We need the top member of a hanging wind chime, 5,000 a year. It carries five strands of coloured plates and hangs from a two-legged cord.

Datum: the highest point of the member's centre line. Sideways and downward distances to the centre line, in mm:

- Centre strand: 0, 0.
- Outer strands: 101 each side, 47.5 down.
- Hanger legs: 57 each side, 16 down. They come from a knot 89 above the datum, pass the member and run on below as the other two strands.

All cord is 0.6 mm nylon; the hanger's stopper knots are 3 mm across. No cord may slip along the member.

Each strand weighs 20 to 24 g. The worst load is a 20 N downward tug, shared between the two ends.

It lives in damp porch air. It should look natural, with a rounded outline and both ends in view. Stay within 125 mm each side. If you choose to bend it, our bender takes only solid, nearly smooth stock.

The tie points lie on a curve that falls away to both sides, so I bend one cane to it: a 110 mm crown radius, then 55 mm straight legs sloping at 36°. Solid-stemmed bamboo suits the bender and keeps its natural skin. Steaming softens the cane for the bend, which strains its skin by about 5/110 = 4.5%.

The nodes, 11 mm across, sit in the straight legs, clear of the bend. The 6 mm end bores stop under them and make the ends look like open cane.

Three 2 mm holes run front to back, so the strand cords can't slide down the slope. The hanger's two holes are radial and 1.5 mm, half a stopper knot, so that a squeezed knot stays out.

The tug puts 10 N on each end, 52 mm beyond a hanger hole: 10 × 52.5 / 73 mm³ = 7 MPa, low for bamboo. Splitting at the bored ends, where the walls are 2 mm, needs a pull test. Varnish goes on after drilling, to seal the holes against damp.

The part in CadQuery (millimetres):

```python
"""Arch."""

from math import radians, tan

import cadquery as cq

HOLE_D = 2  # in the plates and across the cane
CROWN_R, SLOPE, LEG = 110, 36, 55
CANE_D = 10  # one diameter, where a grown cane tapers a little
NODE_D = 11
BORE_D = 6  # only solid-stemmed bamboo bends here: its ends are bored as far as the nodes
BORE_POINT = 118  # the drill's point
LEFT_NODE = [(15, CANE_D), (22, NODE_D), (30, 10.5)], [(30, NODE_D), (40, CANE_D)]
RIGHT_NODE = [(12, CANE_D), (14, 10.5)], [(14, NODE_D), (20, CANE_D)]
BUD_AT, BUD_L, BUD_W = 25, 8, 4  # the scar on the left node, where its branch was pared off
END_HOLE = 10  # from the cane's end to the outer cord
HANGER_ANGLE = 31  # of the radial holes, each side of the top
HANGER_HOLE_D = 1.5  # half a stopper knot, so that a squeezed knot can't pull through


def turn(axis, angle):
    return cq.Location((0, 0, 0), axis, angle)


def on_crown(angle):
    """A place on the cane's centre line, `angle` right of the top: x along the cane, z outward."""
    return cq.Location((0, 0, -CROWN_R)) * turn((0, 1, 0), angle) * cq.Location((0, 0, CROWN_R))


def on_leg(side, from_end):
    """The same on the left (-1) or right (1) leg."""
    return on_crown(side * SLOPE) * cq.Location((side * (LEG - from_end), 0, 0))


LEGS = [(side, node, node[0][1][0]) for side, node in ((-1, LEFT_NODE), (1, RIGHT_NODE))]
BORE_TIP = BORE_D / 2 / tan(radians(BORE_POINT / 2))
ACROSS = turn((1, 0, 0), 90)  # from outward to the cane's side
CROSS_HOLES = [on_leg(-1, END_HOLE), on_crown(0), on_leg(1, END_HOLE)]
RADIAL_HOLES = [on_crown(-HANGER_ANGLE), on_crown(HANGER_ANGLE)]

crown = cq.Edge.makeThreePointArc(
    *[cq.Vector(*on_crown(angle).toTuple()[0]) for angle in (-SLOPE, 0, SLOPE)]
)
arch = (
    cq.Workplane(cq.Plane(on_crown(-SLOPE) * turn((0, 1, 0), 90)))
    .circle(CANE_D / 2)
    .sweep(cq.Workplane(obj=crown))
)

for side, node, depth in LEGS:
    inward = -side
    near, far = ([(inward * s, d / 2) for s, d in swell] for swell in node)
    bore = [(depth + BORE_TIP, 0), (depth, BORE_D / 2), (0, BORE_D / 2)]
    stem = [(LEG, CANE_D / 2), (LEG, 0), *bore, (0, CANE_D / 2)]
    leg = (
        cq.Workplane(cq.Plane(on_leg(side, 0)))
        .moveTo(*near[0])
        .spline(near[1:], tangents=[(inward, 0)] * 2, includeCurrent=True)
        .lineTo(*far[0])
        .spline(far[1:], tangents=[(inward, 0)] * 2, includeCurrent=True)
        .polyline([(inward * s, r) for s, r in stem], includeCurrent=True)
        .close()
        .revolve(360, (0, 0), (1, 0))
    )
    arch = arch.union(leg)

bud = (
    cq.Workplane(cq.Plane(on_leg(-1, BUD_AT) * ACROSS))
    .workplane(offset=CANE_D / 2)
    .ellipse(BUD_L / 2, BUD_W / 2)
    .extrude(NODE_D - CANE_D)
)
cross_holes = (
    cq.Workplane()
    .pushPoints([hole * ACROSS for hole in CROSS_HOLES])
    .cylinder(NODE_D, HOLE_D / 2, combine=False)
)
radial_holes = (
    cq.Workplane()
    .pushPoints(RADIAL_HOLES)
    .cylinder(NODE_D, HANGER_HOLE_D / 2, combine=False)
)

result = arch.cut(bud).cut(cross_holes).cut(radial_holes)
```
